- Holds an air duct open between the inner and outer windings of a transformer coil; a fan blows upward through it.
- Eight stand round each coil, two on each flat side; there are two coils.
- Inner winding: 65 × 91 mm outside, with rounded corners. The coil is 107 mm high from end to end.
- A paper barrier and then stiff copper strip are wound tightly over the sticks.
- The duct may take 3 to 5 mm of the coil's build.
- Mains voltage between the windings, copper at up to 110 °C, and a varnish dip with baking.
- 19,200 a year.

Tight strip presses on this spacer while it is hot and between live windings, so it must be stiff, insulating and proof against baking. Pultruded glass-polyester bar is all three, and its fibres run along the length.

The section is 6 × 4 mm. The 4 mm sets the duct, in the middle of the permitted build. With a width of 6 mm, eight sticks cover 48 mm of the duct's roughly 306 mm circumference, so 84% stays open to the air, and each stick is still wider than it is high and doesn't roll over as the barrier is wound on.

The edges are rounded by 0.5 mm so that they don't cut the paper or the enamel. The length is the coil's full 107 mm, which supports the barrier from end to end. At 19,200 a year, a bar bought in its final section and only sawn to length is the cheapest way.

CAD program (FreeCAD, mm):

```python
"""Duct stick. Eight of them keep an air duct open between the two windings of a coil."""

import FreeCAD as App
import Part
from FreeCAD import Vector

YOKE_PITCH = 158
LIMB = 44
CORE_WINDOW = YOKE_PITCH - LIMB
CHEEK_T = 3
COIL_PLAY = 1
COIL_H = CORE_WINDOW - 2 * CHEEK_T - COIL_PLAY
DUCT = (9.5, 13.5)  # build, from the former's bore
STICK_W = 6
STICK_T = DUCT[1] - DUCT[0]
STICK_R = 0.5

stick = Part.makeBox(STICK_W, STICK_T, COIL_H, Vector(-STICK_W / 2, -STICK_T / 2, -COIL_H / 2))
long_edges = [e for e in stick.Edges if abs(e.CenterOfMass.z) < 1e-6]
stick = stick.makeFillet(STICK_R, long_edges)

result = stick
Part.show(result)
```
